A mower's blade reaches 45 mm out beyond its narrow chassis, and this right-hand guard must cover it; 2,000 a year. Datum: the ground under the rear axle; x is negative ahead, y to the right.

The blade turns about x −192 with a radius of 125 mm, up to z 67. A toothed fence, open over 84° toward the rear, stands round it to a radius of 140 mm, straight ahead 146, and is clamped under the guard at z 133.5. The chassis floor above is at z 136, with screws at (−286, 75), (−226, 64) and (−136, 64). Drivers must reach cover screws at (−270, 66) and (−100, 62) from below. The front wheel sweeps 62 mm round (−336, 160), up to z 112, its motor 72 inboard, and its leg 43, up to z 129. The rear tyre, 295 mm across, stands at x 0, from y 154 to y 218, and rolls up to 15° either way against this chassis, about a line along x at y 0, z 147.5. No opening on top may admit a 12 mm finger. Stones and kerbs strike it.

Kerbs and stones call for a plastic that gives instead of cracking, so it is PP, injection moulded with a 2.5 mm wall.

A flat wing at z 136 covers blade and fence and passes over the front wheel's leg with 4.5 mm to spare. Next to the chassis a ring-shaped crown rises to z 171. Outside, a skirt comes down to z 32 between the wheels, with four arches 11 mm wide at their heads. It is left open toward the front wheel, which needs its sweep.

Rows of holes pierce wing and crown. None is wider than 6.2 mm, and the slots down the crown's wall are at most 6 mm wide, so a 12 mm finger stays out.

The three screws go through guard and fence together. Two notches, 10 mm wide, in the inner edge leave the cover's screws open to a driver. Where cavity and core meet along steep edges, these lean 3°, so that the mould closes without scraping.

CAD program (CadQuery, mm):

```python
"""Right guard."""

import math
import cadquery as cq

DRAFT = 1.0
SKIN = 2.5  # covers and guards
SHUT_OFF = 3.0  # lean of the edges along which cavity and core meet
BIG_CLEAR = 4.6
LIP = 2.0
GROOVE_W = 3.8
TUB_INSET = LIP + GROOVE_W
TOWER_BORE = 9.0
ARM_FLOOR = 136.0
FRONT_PLAN = [(-412, 44, 10), (-394, 66, 25), (-371, 196, 40), (-300, 196, 35), (-300, 80, 62), (-80, 80, 18)]
FRONT_TOWERS = [(x, s * y) for x, y in [(-100, 62), (-270, 66), (-390, 38), (-371, 92)] for s in (1, -1)]
BLADE_X = -192.0
GUARD_R, GUARD_TOP, COMB_FOOT, GUARD_INNER, APRON_FOOT = 137.0, 171.0, 32.0, 56.0, 118.0
GUARD_LEAN = 5.0
WING_PLAN = [(-303, GUARD_INNER, 1), (-303, 181, 1), (-286, 181, 3), (-277, 195, 9), (-214, 204, 260), (-157, 196, 4), (-150, 146, 14), (-106, 123, 80), (-83, 84, 10), (-83, GUARD_INNER, 1)]
GUARD_PITCH = 4.8
GUARD_RINGS = [(123, 6.0), (114, 5.6), (106, 5.2), (98.5, 4.8), (91.5, 4.5), (84.5, 4.2)]  # radius, hole
WING_ROWS = [((-267, 186), (-221, 190.5), (-174, 188), 13), ((-273, 177.5), (-229, 183.5), (-187, 183.5), 12), ((-278, 168.5), (-238, 176.5), (-200, 178.5), 11), ((-282, 160), (-247, 169), (-213, 172), 10), ((-286, 150), (-256.5, 159), (-225.5, 164.5), 9)]
WING_HOLES = (6.2, 3.8)  # first and last of a row
COMB_GAPS, COMB_GAP, COMB_TOP = (-257, -231, -205, -179), 11.0, 54.0
TOE_PLAN = [(-160, 184, 1), (-160, 196.5, 1), (-145, 196.5, 2), (-152, 184, 1)]
GUARD_SCREWS = [(-286, 75), (-226, 64), (-136, 64)]  # they hold the toothed fence too
UP, DOWN = cq.Vector(0, 0, 1), cq.Vector(0, 0, -1)


def tan(degrees):
    return math.tan(math.radians(degrees))


def both(half):
    """A whole plan from the corners of its right half."""
    return half + [(x, -y, r) for x, y, r in half[::-1] if y]


def oblong(length, width, radius, x=0.0, y=0.0):
    return [(x + a * length / 2, y + b * width / 2, radius) for a, b in ((-1, -1), (1, -1), (1, 1), (-1, 1))]


def outline(plan, inset=0.0, z=0.0, least=0.8):
    """Straights and arcs through the corners (x, y, radius) of a plan, set in by inset; no radius falls under least."""
    points = [cq.Vector(x, y, z) for x, y, _ in plan]
    hand = math.copysign(1, sum(a.x * b.y - b.x * a.y for a, b in zip(points, points[1:] + points[:1])))
    arcs = []
    for k, corner in enumerate(points):
        come, go = (corner - points[k - 1]).normalized(), (points[(k + 1) % len(points)] - corner).normalized()
        turn = math.atan2(come.cross(go).z, come.dot(go))
        corner = corner + UP.cross(come + go).normalized() * (hand * inset / math.cos(turn / 2))
        radius = max(plan[k][2] - inset * hand * math.copysign(1, turn), least)
        run = radius * abs(math.tan(turn / 2))
        middle = corner + (go - come).normalized() * (radius * (1 / math.cos(turn / 2) - 1))
        arcs.append((corner - come * run, middle, corner + go * run))
    edges = []
    for arc, following in zip(arcs, arcs[1:] + arcs[:1]):
        edges.append(cq.Edge.makeThreePointArc(*arc))
        if (following[0] - arc[2]).Length > 1e-6:
            edges.append(cq.Edge.makeLine(arc[2], following[0]))
    return cq.Wire.assembleEdges(edges)


def drafted(plan, z0, z1, inset=0.0, draft=DRAFT):
    """A plan drawn from z0 to z1, narrowing on its way by the draft."""
    return cq.Solid.makeLoft([outline(plan, inset, z0), outline(plan, inset + abs(z1 - z0) * tan(draft), z1)], True)


def pin(at, way, d, length, draft):
    """A boss or core pin of diameter d at its root, narrowing by the draft."""
    if draft:
        return cq.Solid.makeCone(d / 2, d / 2 - length * tan(draft), length, cq.Vector(at), way)
    return cq.Solid.makeCylinder(d / 2, length, cq.Vector(at), way)


def arch(x, width, foot, top, y0, y1, flare=1.0):
    """A round-headed gap between two teeth, open at its foot, where it is wider by flare on each side; it runs from y0 to y1."""
    r = width / 2
    return (
        cq.Workplane("XZ", origin=(x, y0, 0))
        .moveTo(-r - flare, foot)
        .lineTo(-r, top - r)
        .threePointArc((0, top), (r, top - r))
        .lineTo(r + flare, foot)
        .close()
        .extrude(y0 - y1)
        .val()
    )


def guard_body(inset=0.0):
    """The outside of the right guard, ring and wing in one, or with inset its room, which is open toward the front wheel, the middle and, below APRON_FOOT, the rear."""
    foot, top, radius = ARM_FLOOR - 5, GUARD_TOP - inset, GUARD_R - inset
    body = (
        cq.Workplane("XZ", origin=(BLADE_X, 0, 0))
        .polyline([(0, foot), (radius, foot), (radius - (top - foot) * tan(GUARD_LEAN), top), (0, top)])
        .close()
        .revolve(360, (0, 0, 0), (0, 1, 0))
        .intersect(drafted([(-320, GUARD_INNER, 1), (-83.5, GUARD_INNER, 1), (-83.5, 220, 1), (-320, 220, 1)], ARM_FLOOR - 6, GUARD_TOP + 1, inset))
        .intersect(cq.Workplane().box(303, 215 - GUARD_INNER, 200, centered=False).translate((-303, GUARD_INNER + 5, 0)))
        .cut(drafted(both(FRONT_PLAN), ARM_FLOOR - 6, GUARD_TOP + 1, TUB_INSET - 0.2 - inset, -DRAFT))  # clear of the chassis
        .union(drafted(WING_PLAN, COMB_FOOT, ARM_FLOOR - inset, inset - 1))
    )
    if inset:
        body = body.union(cq.Workplane().newObject([
            drafted([(-320, 40, 1), (-320, 205, 1), (-276, 205, 1), (-276, 120, 1), (-88, 66, 1), (-88, 40, 1)], ARM_FLOOR - inset, COMB_FOOT, -0.2, -SHUT_OFF),
            drafted([(-156, 40, 1), (-156, 151, 1), (-40, 151, 1), (-40, 40, 1)], APRON_FOOT, COMB_FOOT, -0.5, -SHUT_OFF),
        ]))
    return body


def comb_gaps():
    """Arches between the fingers of the wing's skirt."""
    return [arch(x, COMB_GAP, COMB_FOOT, COMB_TOP, 185, 240) for x in COMB_GAPS]


def guard_holes():
    chassis, holes = cq.Face.makeFromWires(outline(both(FRONT_PLAN))), []

    def clear(x, y, d):
        return y > 80 and -290 < x < -88 and chassis.distance(cq.Vertex.makeVertex(x, y, 0)) > d / 2 - 0.5

    for k in range(-12, 13):
        degrees = 91 + k * GUARD_PITCH
        angle = math.radians(degrees)
        at = lambda r: (BLADE_X + r * math.cos(angle), r * math.sin(angle))
        holes += [pin((*at(r), GUARD_TOP), DOWN, d, SKIN, 2) for r, d in GUARD_RINGS if clear(*at(r), d)]
        if clear(*at(130), 7) and at(GUARD_R)[0] < -90:  # the outermost holes run down the ring's wall as slots
            slot = drafted(oblong(12, 5, 2.4, 135.2), ARM_FLOOR + 9, GUARD_TOP + 1, 0, -DRAFT)
            holes.append(slot.moved(cq.Location(cq.Vector(BLADE_X, 0, 0), UP, degrees)))
    for *points, count in WING_ROWS:
        row = cq.Edge.makeThreePointArc(*[cq.Vector(x, y, ARM_FLOOR) for x, y in points])
        holes += [pin(row.positionAt(k / (count - 1)), DOWN, WING_HOLES[0] + (WING_HOLES[1] - WING_HOLES[0]) * (k / 12) ** 2, SKIN, 2) for k in range(count)]
    return holes


def make_right_guard():
    screws = [pin((x, y, ARM_FLOOR), DOWN, BIG_CLEAR, SKIN, 0) for x, y in GUARD_SCREWS]
    ways = [drafted(oblong(TOWER_BORE + 1, 30, 4.5, x, y - 10), ARM_FLOOR, ARM_FLOOR - SKIN) for x, y in FRONT_TOWERS if x > WING_PLAN[0][0] and y > 0]
    return (
        guard_body()
        .union(drafted(TOE_PLAN, COMB_FOOT, COMB_FOOT + SKIN))
        .cut(cq.Workplane().newObject([*guard_body(SKIN).vals(), *comb_gaps()]))
        .cut(cq.Workplane().newObject(guard_holes()))
        .cut(cq.Workplane().newObject(screws))
        .cut(cq.Workplane().newObject(ways))  # way to the cover's screws
    )


result = make_right_guard()
```
